A cabinet door, hinged on its left, must stop at 135° and stay where it is left. Design the link that does this.

Positions are seen from above with the door shut, from the hinge axis: first to the right, then into the cabinet.

- **Pivot on the door:** 119.5 and 25 mm. Shoulder screw, 7 mm in diameter, 3 mm long.
- **Fixed pin behind the sill:** 251.5 and 35.5 mm. Shoulder 7 mm in diameter, 5 mm long. It also carries two brass washers, 16 mm across and 1 mm thick, one on each side of the link, and a disc spring 0.8 mm high when free. The spring must be pressed down by 0.3 mm, where it gives 115 N.
- **Right side wall:** 485 mm to the right of the hinge.

Someone may push the open door with 50 N at its free edge, 481 mm from the hinge. At 135° the link's line passes 67 mm from the hinge, so it is pulled with 360 N.

Indoors; 600 a year.

The distance between the two pins grows from 132 mm with the door shut to 347 mm at 135°. A flat link with one hole and one long slot follows that, and the end of the slot is the stop. It is laser cut from 2.5 mm S235, its edges are brushed so that it slides freely, and it is zinc plated.

The slot's end centres lie 124 and 346.7 mm from the pivot hole. The near end leaves about 8 mm to spare, so the link never keeps the door from shutting. Hole and slot are 7.3 mm wide for the 7 mm shoulders.

The thickness also sets the friction. Link and washers fill 4.5 mm of the 5 mm shoulder, which leaves 0.5 mm for the 0.8 mm spring: the 0.3 mm asked for.

At 18 mm wide, the link reaches past the 16 mm washers on both sides. Beside the slot 10.7 x 2.5 mm remains, so the pull gives 360 / 26.75 = 13 MPa. With the door shut, the tail ends 11 mm short of the side wall.

CAD program (OpenSCAD, mm):

```openscad
// Door stay. The origin is the middle of its pivot hole, and the slot runs along +x.
// DOOR_AXIS, DOOR_PIVOT and SILL_PIN are counted from the middle of the cabinet's front face, not from the hinge:
// first to the right, then into the cabinet.

$fn = 96;

SHEET = 1.5;
STIFFENER_T = 2.5;
DOOR_W = 490;
DOOR_FRONT = 20;
DOOR_INSIDE = SHEET - DOOR_FRONT;
RIB_H = 12;
HINGE_BARREL_D = 14;
HINGE_X = -DOOR_W / 2 + SHEET + HINGE_BARREL_D / 2;
HINGE_Y = DOOR_INSIDE + HINGE_BARREL_D / 2;
DOOR_SWING = 135;  // its stay stops it
STAY_T = 2.5;
STAY_W = 18;
STAY_SLOT = 7.3;
STAY_OVERRUN = 8;
SHOULDER_D = 7;
LUG_REACH = 20;
DOOR_LUG_X = -117;
SILL_LUG_X = 15;
DOOR_AXIS = [HINGE_X, HINGE_Y];
DOOR_PIVOT = [DOOR_LUG_X, DOOR_INSIDE + RIB_H + LUG_REACH];
SILL_PIN = [SILL_LUG_X, SHEET + STIFFENER_T + LUG_REACH];

// v turned clockwise by a, as the door opens
function swung(v, a) = [v.x * cos(a) + v.y * sin(a), v.y * cos(a) - v.x * sin(a)];

shut = round(norm(SILL_PIN - DOOR_PIVOT)) - STAY_OVERRUN;
drawn = round(10 * (norm(SILL_PIN - DOOR_AXIS - swung(DOOR_PIVOT - DOOR_AXIS, DOOR_SWING))
                    - (STAY_SLOT - SHOULDER_D) / 2)) / 10;

// slot along x, between the centres of its ends
module slot(x1, x2, w) {
    hull()
        for (x = [x1, x2])
            translate([x, 0])
                circle(d = w);
}

linear_extrude(height = STAY_T, center = true)
    difference() {
        slot(0, drawn, STAY_W);
        slot(shut, drawn, STAY_SLOT);
        circle(d = STAY_SLOT);
    }
```
